- A two-wheeled robot of 7 kg pitches forward when it brakes hard. It tips about its wheels' axle, 42 mm behind the part's centre. This part catches its nose and slides until it settles.
- Measured from the floor, the underside of the base plate is at 14.5 mm. The part hangs from it and must clear the floor by 1 mm in normal running.
- The plate is 3 mm thick, with a 4.5 mm hole over the part's centre. Its top is free for a hand tool.
- Worst load: 70 N on one part, sliding in any direction at up to 0.6 m/s.
- The floor is painted board with joints, and must not be scratched.
- Needed: two a year.

Acetal slides dry on paint without scoring it, and a short round piece is quickly turned from bar. The height follows from the plate: 14.5 − 1 = 13.5 mm.

The diameter is 16 mm. A 2 mm chamfer round the lower edge lets it ride up on a board joint from any side and leaves a 12 mm face. Less the central hole, that is about 100 mm², so 70 N presses with 0.7 MPa once the face has bedded in. A new skid lands on the front edge of that face, as the robot tips about its axle: 1 mm in 48 mm is 1.2°. The pressure there is far higher until about 0.3 mm of the edge has worn away.

An M4 thread runs right through. An M4 x 12 screw from above passes the 3 mm plate and enters 9 mm. Its tip stays 4.5 mm above the sliding face, so the skid can wear a good deal before steel touches the floor.

The model, in OpenSCAD:

```openscad
// Skid, upright, with its sliding face at z = 0, which is 1 mm above the floor in normal running.

$fn = 96;

WALL = 2;
GROUND = 10.5;
RAIL_Z = GROUND + WALL;
BASE_Z = RAIL_Z + WALL;
SKID_D = 16;
SKID_CHAMFER = 2;
SKID_GAP = 1;

eps = 0.01;

height = BASE_Z - SKID_GAP;

module skid() {
    difference() {
        rotate_extrude()
            polygon([
                [0, 0],
                [SKID_D / 2 - SKID_CHAMFER, 0],
                [SKID_D / 2, SKID_CHAMFER],
                [SKID_D / 2, height],
                [0, height]
            ]);
        translate([0, 0, -eps])
            cylinder(d = 4, h = height + 2 * eps);
    }
}

skid();
```
